- Needed: 30,000 a year, as the upper half of a battery case that is opened for service and used in rain. UL 94 V-0.
- All positions in mm from an origin in the split plane, z up.
- Base below: outline x −159.5 to 150, y ±100.5. Its groove, 1.6 wide and 3.6 deep, runs 1.8 inside the edge and passes inside the screws; an oval seal 3.4 tall stands in it.
- M3×10 screws come up through 4 mm of the base at (145.5,0), (0,±96), (143,±93.5), (−153.5,±85.5).
- Cell block: top at z 33.8, edges at x 134.5 and y 94.5, the latter notched at x 0 down to y 87.5 (22.8 wide at the edge, 9 at the bottom) to clear a screw ear, with 6.3 bores at (−36.9,88.5), (69.9,88.5), (−62,−78.5), (95,−78.5). The base already holds it down.
- Handle: 7.6 pins at x −148.5, z −8, y ±61, in slots open upward; up to 125 N on each. Upright, its legs fill y ±66 to ±78 and its grip crosses at z 31 to 44, its underside bowed down to z 28 at y ±51; it must come to rest there.

Repeated opening rules out screws that cut their own thread in plastic, so seven brass inserts are melted into the ears. The holes are 5.1 mm wide and 7.4 mm deep, in 8.8 mm of plastic. The shell is injection moulded in ABS V0 with walls of about 3 mm, and draws without a slide.

A tongue 1.2 mm wide and high enters the base's groove with 0.2 mm on each side. It leaves 2.4 mm for the 3.4 mm seal, a squeeze of 29 % once the rims meet. To make sure that they do meet, the rails over the cell block stop 0.3 mm short of it.

Two saddles reach down into the base's slots and shut the handle's pins in with 0.4 mm of play.

At the handle end the top drops 19 mm, so the upright grip passes over it. Notches in the corners take the legs, which come to rest on their shoulders.

The part in build123d (millimetres):

```python
"""Cover, drawn open side up with the split plane at z = 44. It is turned over about the x axis
to sit on the base: the brief's y is -y here, and its z is 44 - z."""

from build123d import *

END, SIDE, NOSE, SHOULDER, STEP = 150, 100.5, -159.5, -141, -126
RIM, LEDGE, WALL, RIM_W, BEVEL = 44, 19, 3, 3.6, 6.5
DRAFT, OUTER_DRAFT, RIB_DRAFT = 1, 1.5, 0.5
NOTCH_IN, NOTCH_OUT, BAY, CORNER_CUT = 62.5, 79.5, 54.5, 18
PLAN = [(END, SIDE, 9), (STEP, SIDE, 20), (NOSE, 90, 7), (NOSE, NOTCH_OUT, 5), (SHOULDER, NOTCH_OUT, 0),
        (SHOULDER, BAY, 0), (NOSE, BAY, 0)]
BEARING = [(SHOULDER + 2, BAY - 2, 0), (SHOULDER + 2, NOTCH_IN, 0), (NOSE, NOTCH_IN, 3), (NOSE, BAY - 2, 0)]
EAR_REACH, EAR_TIP, EAR_T, SCREW_SEAT = 8.4, 3, 12, 4
EAR_FOOT, SEAL_X, SEAL_Y = EAR_TIP + EAR_REACH, END - RIM_W / 2, SIDE - RIM_W / 2
CORNER_X, CORNER_Y, CORNER_R, SEAL_R = 143, 93.5, 5.5, 3.2
SEAL_LINE = [(SEAL_X - EAR_REACH, EAR_TIP, SEAL_R), (SEAL_X, EAR_FOOT, SEAL_R), (SEAL_X, CORNER_Y - CORNER_R, SEAL_R),
             (CORNER_X - CORNER_R, CORNER_Y - CORNER_R, CORNER_R), (CORNER_X - CORNER_R, SEAL_Y, SEAL_R),
             (EAR_FOOT, SEAL_Y, SEAL_R), (EAR_TIP, SEAL_Y - EAR_REACH, SEAL_R), (-EAR_TIP, SEAL_Y - EAR_REACH, SEAL_R),
             (-EAR_FOOT, SEAL_Y, SEAL_R), (STEP + 0.3, SEAL_Y, 18), (SHOULDER + RIM_W / 2, 94.5, SEAL_R),
             (SHOULDER + RIM_W / 2, BAY - RIM_W / 2, SEAL_R), (NOSE + RIM_W / 2, BAY - RIM_W / 2, SEAL_R)]
MID_SCREWS = {(END - 4.5, 0): 90, (0, SIDE - 4.5): 180, (0, 4.5 - SIDE): 0}  # place: turn of its recess
CORNER_SCREWS = [(x, s * y) for x, y in ((CORNER_X, CORNER_Y), (-153.5, 85.5)) for s in (1, -1)]
CASE_SCREWS = [*MID_SCREWS, *CORNER_SCREWS]
EAR_POCKET = [(SHOULDER - 0.5, 82, 0.8), (SHOULDER - 0.5, 93, 0.8), (-148.5, 91, 0.8), (-148.5, 82, 0.8)]
BEARING_POCKET = [(SHOULDER - 0.5, BAY, 0.8), (SHOULDER - 0.5, 59.7, 0.8), (NOSE + 3.5, 59.7, 0.8), (NOSE + 3.5, BAY, 0.8)]
HEAD_ROOM = 6.2
CORING_PITCH = 11.2
INSERT_D, INSERT_L = 5.2, 6.4  # of the brass insert; its knurl, 5.6 across, melts into the wall of the hole
GROOVE_H = 3.6
TONGUE_W = 1.2
TONGUE_H = 1.2
GROOVE_FLOOR = 2  # between the seal's groove and the coring under it
RIB, GRID_TOP, GUSSET_TOP, PEG_D, PEG_H = 1.6, 7.2, 17, 5.6, 3
RAIL_PLAY = 0.3  # under the cover's rails, so that the rims always meet
GRID_X = (-72, 0, 72, 114)
GRID_Y = 52
GUSSET_L = 9
STEP_RIB_PITCH = 57
EJECTOR_D, EJECTORS = 3.6, [(131, GRID_Y), (131, -GRID_Y), (91, -GRID_Y), (GRID_X[0], 81), (GRID_X[2], 81)]
STOP_T, STOP_PLAY, STOPS_Y = 2.2, 0.1, [k * GRID_Y / 2 for k in range(-3, 4)]  # ribs that box the cell block in
STOPS_X = (*GRID_X, GRID_X[0] / 2, GRID_X[2] / 2)
EAR_RECESS = [(-13, -6, 0), (13, -6, 0), (2.7, 4.3, 6), (-2.7, 4.3, 6)]
LEAD_X = -112
FORKS_Y = (-GRID_Y, GRID_Y / 2)
FORK_SLOT = 5
FORK_TOP = 34
PIVOT_X = -148.5
PIVOT_DROP = 8
PIN_D = 7.6
SLOT_W = 8
BEARING_H = 17
ROWS = 13
ROW_PITCH = 17.8
BLOCK_X = 16.5
POCKET_L = 65.2
LIP = 1.2
HOLDER_H = 10
HOLDER_L, HOLDER_FRONT, HOLDER_BACK = 236, -83.5, 94.5
HOLDER_LEFT, HOLDER_RIGHT = BLOCK_X - HOLDER_L / 2, BLOCK_X + HOLDER_L / 2
FEET = [(x, y) for x in (HOLDER_LEFT - 4.5, HOLDER_RIGHT + 4.5) for y in (-39, 65)]  # screwed to the base
HALF_BLOCK = POCKET_L / 2 + LIP
RAIL_TOP = RIM - HALF_BLOCK
ROW_X = [BLOCK_X + (row - ROWS // 2) * ROW_PITCH for row in range(ROWS)]
POST_BACK = 88.5
POST_FRONT = -78.5
POST_SPAN = 157
POSTS = [(ROW_X[3], POST_BACK), (ROW_X[9], POST_BACK), *[(BLOCK_X + s * POST_SPAN / 2, POST_FRONT) for s in (-1, 1)]]
BOARD_H = 54
UPRIGHT = (Align.CENTER, Align.CENTER, Align.MIN)


def outline(corners):
    with BuildSketch() as plan:
        Polygon(*[corner[:2] for corner in corners], align=None)
        for x, y, radius in corners:
            if radius:
                fillet(plan.vertices().sort_by_distance((x, y, 0))[0], radius)
    return plan.sketch


def symmetric(half):
    return outline(half + [(x, -y, radius) for x, y, radius in reversed(half)])


def drafted(plan, start, end, angle):
    """A plan extruded from height start to end, narrowing by angle as it goes."""
    with BuildPart() as prism:
        extrude(Pos(0, 0, start) * plan, abs(end - start), dir=(0, 0, 1 if end > start else -1))
        draft(prism.faces().filter_by(Plane.XY, reverse=True), Plane.XY.offset(start), angle if end > start else -angle)
    return prism.part


def seal_band(width):
    line = symmetric(SEAL_LINE).wire()
    return Face(line.offset_2d(width / 2), [line.offset_2d(-width / 2)])


def tub(plan, inset, draft_angle):
    """A shell's outside (inset 0) or its room: bevelled at the floor and stepped at the handle end."""
    step, end, side = STEP + inset, END - inset, SIDE - inset
    bevel, cut = BEVEL - inset / 2, CORNER_CUT - inset / 2
    with BuildPart() as body:
        with BuildSketch(Plane.XY.offset(inset)) as floor:
            with Locations(((step + end) / 2, 0)):
                Rectangle(end - step - 2 * bevel - 1, 2 * (side - bevel - 1))
            chamfer(floor.vertices(), cut - bevel / 2)
        extrude(amount=LEDGE)
        draft(body.faces().filter_by(Plane.XY, reverse=True), Plane.XY.offset(inset), -45)
        corners = [(END, side + cut, 0), (step + 2 * cut, side + cut, 0), (step, side - cut, 0)]
        add(drafted(symmetric(corners), LEDGE + inset, 0, draft_angle), mode=Mode.INTERSECT)
        with Locations((0, 0, LEDGE + inset)):
            Box(3 * END, 3 * SIDE, RIM, align=UPRIGHT)
        add(drafted(plan, RIM, 0, draft_angle), mode=Mode.INTERSECT)
        for s in (1, -1):  # facets under the far corners
            split(bisect_by=Plane((end - cut - 1, s * side, inset + bevel), z_dir=(-1, -s, 0.6)))
    return body.part


def stop_rib(top):
    """Its nose, at the origin, has a lead-in for the holder; it runs along +x into the wall."""
    with BuildPart() as rib:
        with BuildSketch(), Locations((STOP_PLAY, 0)):
            Rectangle(HOLDER_LEFT - STEP, STOP_T, align=(Align.MIN, Align.CENTER))
        extrude(amount=top, taper=RIB_DRAFT)
        chamfer(rib.edges().group_by(Axis.Z)[-1].sort_by(Axis.X)[0], 0.8)
    return rib.part


def ribs(side):
    """Floor grid, rails that bear on the holder (the cover's stop just short of it), pegs that enter its posts and are braced to the wall, gussets and stops."""
    posts = [(x, side * y) for x, y in POSTS]
    first, last, wall = GRID_X[0], GRID_X[-1], -side * SIDE
    rail = RAIL_TOP if side == 1 else RAIL_TOP - RAIL_PLAY
    runs = [((x, -SIDE), (x, SIDE), GRID_TOP) for x in GRID_X]
    runs += [((STEP, y), (END, y), GRID_TOP) for y in (-GRID_Y, 0, GRID_Y)]
    runs += [((first, y), (last, y), rail) for _, y in posts[::2]]
    runs += [((x, y), (x, SIDE * y / abs(y)), rail) for x, y in posts]
    runs += [((x, GRID_Y * y / abs(y)), (x, SIDE * y / abs(y)), GRID_TOP) for x, y in (posts[0], *posts[2:])]
    runs += [((x, wall + side * GUSSET_L), (x, wall), GUSSET_TOP) for x in (first, *GRID_X[2:], posts[2][0], posts[3][0])]
    stops = [((x, side * HOLDER_BACK), side * 90, GUSSET_TOP) for x in ROW_X[::2]]
    if side == 1:
        stops += [((x, HOLDER_FRONT), -90, RIM - BOARD_H / 2 - 1) for x in STOPS_X]
        stops += [((HOLDER_LEFT, y), 180, RAIL_TOP + HOLDER_H) for y in STOPS_Y[1:]]
        stops += [((HOLDER_RIGHT, y), 0, RAIL_TOP + HOLDER_H) for y in STOPS_Y]
    else:
        stops += [((HOLDER_RIGHT, y), 0, GUSSET_TOP) for y in STOPS_Y[1::2]]
    with BuildPart() as grid:
        for (x0, y0), (x1, y1), top in runs:
            with BuildSketch(), Locations(((x0 + x1) / 2, (y0 + y1) / 2)):
                Rectangle(abs(x1 - x0) or RIB, abs(y1 - y0) or RIB)
            extrude(amount=top, taper=RIB_DRAFT)
        add([Location(place, turn) * stop_rib(top) for place, turn, top in stops])
        with BuildSketch(), Locations(*[(x, side * y) for x, y in EJECTORS]):  # pads for ejector pins
            Circle(EJECTOR_D / 2)
        extrude(amount=GRID_TOP, taper=RIB_DRAFT)
        with BuildSketch(), Locations(*posts):
            Circle(PEG_D / 2 + 0.1)
        extrude(amount=RAIL_TOP + PEG_H, taper=RIB_DRAFT)
        with BuildSketch(Plane.XY.offset(RAIL_TOP + PEG_H)), Locations(*posts):
            Circle(1.3)
        extrude(amount=-8, taper=RIB_DRAFT, mode=Mode.SUBTRACT)
        with Locations((0, 0, WALL)):  # pad behind the gate
            Cone(10.5, 9.5, 1)
        if side == 1:  # bosses under the holder's feet, and forks that pinch the output leads
            with BuildSketch(), Locations(*FEET):
                Circle(3.5)
            extrude(amount=RAIL_TOP, taper=RIB_DRAFT)
            with BuildSketch(Plane.XY.offset(RAIL_TOP + HOLDER_H)), Locations(*[(LEAD_X, y) for y in FORKS_Y]):
                Rectangle(FORK_SLOT + 8, RIB)
                Rectangle(FORK_SLOT, RIB, mode=Mode.SUBTRACT)
            extrude(amount=FORK_TOP - RAIL_TOP - HOLDER_H, taper=RIB_DRAFT)
    return grid.part


def shell(side, ear):
    """What base (side 1) and cover (side -1) share, open side up; ear is the plastic left over each screw well."""
    ears = [Location(place, turn) for place, turn in MID_SCREWS.items()]
    corners = [Location(place, turn) * Pos(0, 0.8) for place, turn in zip(CORNER_SCREWS, (135, 45))]
    with BuildPart() as room:
        add(tub(Face(symmetric(SEAL_LINE).wire().offset_2d(-RIM_W / 2)), WALL, DRAFT))
        add(ribs(side), mode=Mode.SUBTRACT)
    with BuildPart() as body:
        add(tub(symmetric(PLAN), 0, OUTER_DRAFT))
        bearing = drafted(outline(BEARING), RIM, RIM - BEARING_H, OUTER_DRAFT)
        add([bearing, bearing.mirror(Plane.XZ)])
        add(room.part, mode=Mode.SUBTRACT)
        with BuildSketch(Plane.XY.offset(RIM - EAR_T)):  # recesses under the side ears
            with Locations(*ears):
                add(outline(EAR_RECESS))
        extrude(amount=-RIM, taper=-DRAFT, mode=Mode.SUBTRACT)
        with BuildSketch(Plane.XY.offset(RIM - ear)):  # wells
            with Locations(*CASE_SCREWS):
                Circle(HEAD_ROOM / 2)
        extrude(amount=-RIM, taper=-RIB_DRAFT, mode=Mode.SUBTRACT)
        with BuildSketch(Plane.XY.offset(RIM - max(ear, GROOVE_H + GROOVE_FLOOR))):  # wings at the far corners
            with Locations(*corners):
                SlotOverall(CORING_PITCH + 2.6, 2.6)
        extrude(amount=-RIM, taper=-RIB_DRAFT, mode=Mode.SUBTRACT)
        with BuildSketch(Plane.XY.offset(RIM - SCREW_SEAT)):  # coring beside the wells
            with Locations(*ears), Locations((0, -1.2)), GridLocations(CORING_PITCH, 0, 2, 1):
                Circle(1.5)
            if side == -1:
                with Locations(*corners), GridLocations(CORING_PITCH, 0, 2, 1):
                    Circle(1.1)
        extrude(amount=-EAR_T, taper=-DRAFT, mode=Mode.SUBTRACT)
        for plan, floor in ((outline(EAR_POCKET), LEDGE), (outline(BEARING_POCKET), RIM - BEARING_H)):
            pocket = drafted(plan, RIM, floor + WALL, DRAFT)
            add([pocket, pocket.mirror(Plane.XZ)], mode=Mode.SUBTRACT)
    return body.part


with BuildPart() as cover:
    add(shell(-1, INSERT_L + 2.4))
    with BuildSketch(Plane.XY.offset(RIM)):
        add(seal_band(TONGUE_W))
    extrude(amount=TONGUE_H)
    with BuildSketch(*[Plane.XZ.offset(s * (NOTCH_IN - 1.4)) for s in (1, -1)]):  # saddles that shut the handle's pins in
        with Locations((PIVOT_X, RIM)):
            Trapezoid(PIN_D, PIVOT_DROP - 2.5, 87, align=(Align.CENTER, Align.MIN))
        with Locations((PIVOT_X, RIM + PIVOT_DROP)):
            Circle(SLOT_W / 2, mode=Mode.SUBTRACT)
    extrude(amount=1.1, both=True)
    with BuildSketch(Plane.XY.offset(LEDGE + WALL)), Locations((STEP - 5.5, 0)), GridLocations(0, STEP_RIB_PITCH, 1, 3):
        Rectangle(9, RIB)
    extrude(amount=3)
    with Locations(Plane.XY.offset(RIM)), Locations(*CASE_SCREWS):
        Hole(INSERT_D / 2 - 0.04, INSERT_L + 1)

result = cover.part
```
